Job: the free-running wheel at the rear of a yard robot's rubber track. It turns the track round and keeps it from wandering sideways.

Datum: the wheel's axis and the track's middle plane.

- Bearing sleeve: steel, 42 mm outside and 40 mm long, centred. In its middle is a knurled groove, 40 mm in diameter and 8 mm wide. Your wheel must never come loose from it, wet or warm.
- Track: its inner face runs at 93 mm radius. Two rows of lugs start 13 mm either side of the middle and reach in to 80 mm radius.
- Yoke: holds the axle, with its legs' inner faces 24.9 mm either side of the middle.

The track pulls with up to 1.9 kN across the axis. The wheel turns at about 64 rpm in mud, snow and grit, with no care from the owner. Yearly need: 6,000.

A press fit in nylon would loosen as the plastic takes up water, so I mould the wheel round the sleeve. The plastic fills the knurled groove, which locks it both along the axis and in rotation. PA6-GF30 suits the load: over the 42 mm sleeve and a 36 mm boss, 1.9 kN is only 1.3 MPa.

The rim is 24 mm wide, so it runs between the lug rows with 1 mm to spare on each side and guides the track. Its edges are chamfered, to lead a lug past when the track pushes sideways.

Rim and web are both about 4 mm thick, so they cool alike. The boss is 49 mm in diameter, and ten tapering ribs a side brace it against side load.

The boss is 4 mm shorter than the sleeve. The bare steel ends stand in pockets of the tool, which centre the sleeve while the plastic flows. Both faces are alike and open outward, so two equal tool halves make the wheel.

The part in CadQuery (millimetres):

```python
"""Idler."""

import cadquery as cq

WHEEL_R = 93
WHEEL_RIM = 24
WHEEL_WEB = 4
TEETH = 10
IDLER_SLEEVE, SLEEVE_GROOVE, IDLER_BOSS = (42, 31), (40, 8), (49, 36)  # outside and bore; diameter and width of its groove, and of the nylon round it


def turned(points):
    """Half a section, as (diameter, z), revolved about z."""
    return cq.Workplane("XZ").polyline([(d / 2, z) for d, z in points]).close().revolve(360, (0, 0, 0), (0, 1, 0))


def make_idler():
    r, web, (boss, long), (groove_d, wide) = WHEEL_R - 0.1, WHEEL_WEB / 2, IDLER_BOSS, SLEEVE_GROOVE
    idler = turned([(groove_d, 0), (2 * r, 0), (2 * r - 0.3, WHEEL_RIM / 2 - 1), (2 * r - 2.3, WHEEL_RIM / 2), (2 * r - 7.4, WHEEL_RIM / 2), (2 * r - 8, web), (boss, web), (boss - 0.4, long / 2),
                    (IDLER_SLEEVE[0], long / 2), (IDLER_SLEEVE[0], wide / 2), (groove_d, wide / 2)])
    rib = (
        cq.Workplane("XY", origin=(0, 0, 1))
        .moveTo((23 + 54) / 2, 0).rect(54 - 23, 2 * 1.3)
        .workplane(offset=long / 2 - 2)
        .moveTo((23 + 27) / 2, 0).rect(27 - 23, 2 * 1.1)
        .loft()
    )
    for k in range(TEETH):
        idler = idler.union(rib.rotate((0, 0, 0), (0, 0, 1), k * 360 / TEETH))
    return idler.mirror("XY", union=True)


result = make_idler()
```
